A helicopter's swashplate has an outer ring that must rise, fall and tilt but never turn. This part holds it by a 3 mm pin that points forward from the ring and carries a loose 7 mm bronze ball.

Take the mast's axis and the top of the bearing block as datum. The ball's centre is 39 mm ahead of the axis and 47 mm up at mid travel, and moves 12 mm up and down. The pin tilts up to 7.5° and ends 45.5 mm ahead of the axis. The swashplate is lowered on from above.

The block offers two 3.4 mm holes from below, 37 mm ahead of the axis and 5.5 mm to either side. Its top ends 40.5 mm ahead. The ring's boss reaches 27 mm ahead. Above it, 60 mm up at mid travel, the ball links on the swashplate's turning inner ring sweep a circle of 31 mm radius about the axis. Stay clear of both.

Expect 20 N sideways at the ball, outdoors. Forty a year.

The ball needs a straight vertical track, and the pin a way through it. I mill an upright from 10 mm flat 6061 bar and ream a 7.1 mm bore down from its top, 38 mm deep. A 3.8 mm slot cuts through both faces along the bore. The ball bears on the bore's wall, so the pin can tilt without binding.

Bore and slot are open at the top, and the ball drops in as the swashplate is lowered. The upright is 67 mm high. At the top of its travel the ball still lies 4.5 mm below the rim, and at the bottom it stays 2.5 mm off the floor.

The top is 13 mm wide, which leaves 3 mm beside the bore. The foot widens to 19 mm around two M3 threads, 11 mm apart. With the ball high, 20 N x 59 mm loads each screw with about 110 N, which is little for an M3. The inner face stands 7 mm clear of the ring's boss and 3 mm clear of the turning ball links.

The part in FreeCAD (millimetres):

```python
"""Swash guide. y points up from the top of the bearing block; z points back toward the mast, from the front face 44 mm ahead of its axis."""

import math
import FreeCAD as App
import Part
from FreeCAD import Vector

PITCH = {2.5: 0.45, 3: 0.5, 4: 0.7, 5: 0.8, 6: 1.0}
UPPER_BLOCK_Z = 488
UPPER_BLOCK_H = 12
BALL_D = 7
SWASH_Z = 560
SWASH_DROP = 13
GUIDE_X = -44
GUIDE_T = 10
GUIDE_SCREWS = [(-37, -5.5), (-37, 5.5)]
Y = Vector(0, 1, 0)


def outline(corners):
    """A polygon with rounded corners; a third number is that corner's own radius."""
    points = [Vector(c[0], c[1], 0) for c in corners]
    starts, ends, arcs = [], [], []
    for i, corner in enumerate(corners):
        p = points[i]
        r = corner[2]
        if not r:
            starts.append(p)
            ends.append(p)
            arcs.append(None)
            continue
        back = (points[i - 1] - p).normalize()
        ahead = (points[(i + 1) % len(points)] - p).normalize()
        half = back.getAngle(ahead) / 2
        start = p + back * (r / math.tan(half))
        end = p + ahead * (r / math.tan(half))
        middle = p + (back + ahead).normalize() * (r / math.sin(half) - r)
        starts.append(start)
        ends.append(end)
        arcs.append(Part.Arc(start, middle, end).toShape())
    edges = []
    for i, arc in enumerate(arcs):
        if arc:
            edges.append(arc)
        edges.append(Part.LineSegment(ends[i], starts[(i + 1) % len(starts)]).toShape())
    return Part.Face(Part.Wire(edges))


def slot(bottom, top, width):
    """An upright slot, round at the bottom and square at the top."""
    r = width / 2
    left, right = Vector(-r, bottom + r, 0), Vector(r, bottom + r, 0)
    top_left, top_right = Vector(-r, top, 0), Vector(r, top, 0)
    return Part.Face(Part.Wire([
        Part.Arc(left, Vector(0, bottom, 0), right).toShape(),
        Part.LineSegment(right, top_right).toShape(),
        Part.LineSegment(top_right, top_left).toShape(),
        Part.LineSegment(top_left, left).toShape(),
    ]))


def drilled(part, places, up, d, depth):
    for place in places:
        part = part.cut(Part.makeCylinder(d / 2, depth, place, -up))
    return part


def tapped(part, places, up, d, depth):
    """Blind threads: the core hole goes three pitches deeper."""
    part = drilled(part, places, up, d, depth)
    return drilled(part, places, up, round(d - PITCH[d], 1), depth + 3 * PITCH[d])


def make_swash_guide():
    foot = SWASH_Z - SWASH_DROP - UPPER_BLOCK_Z - UPPER_BLOCK_H
    guide = outline([(-9.5, 0, 0), (9.5, 0, 0), (9.5, 14, 6), (6.5, 24, 6), (6.5, foot + 20, 2), (-6.5, foot + 20, 2), (-6.5, 24, 6), (-9.5, 14, 6)]).extrude(Vector(0, 0, GUIDE_T))
    guide = guide.cut(slot(foot + 5 - 44 / 2, foot + 5 + 44 / 2, 3.8).extrude(Vector(0, 0, GUIDE_T)))
    guide = drilled(guide, [Vector(0, foot + 20, GUIDE_T / 2)], Y, BALL_D + 0.1, 38)
    guide = tapped(guide, [Vector(y, 0, x - GUIDE_X) for x, y in GUIDE_SCREWS], -Y, 3, 9)
    return guide.removeSplitter()


result = make_swash_guide()
Part.show(result)
```
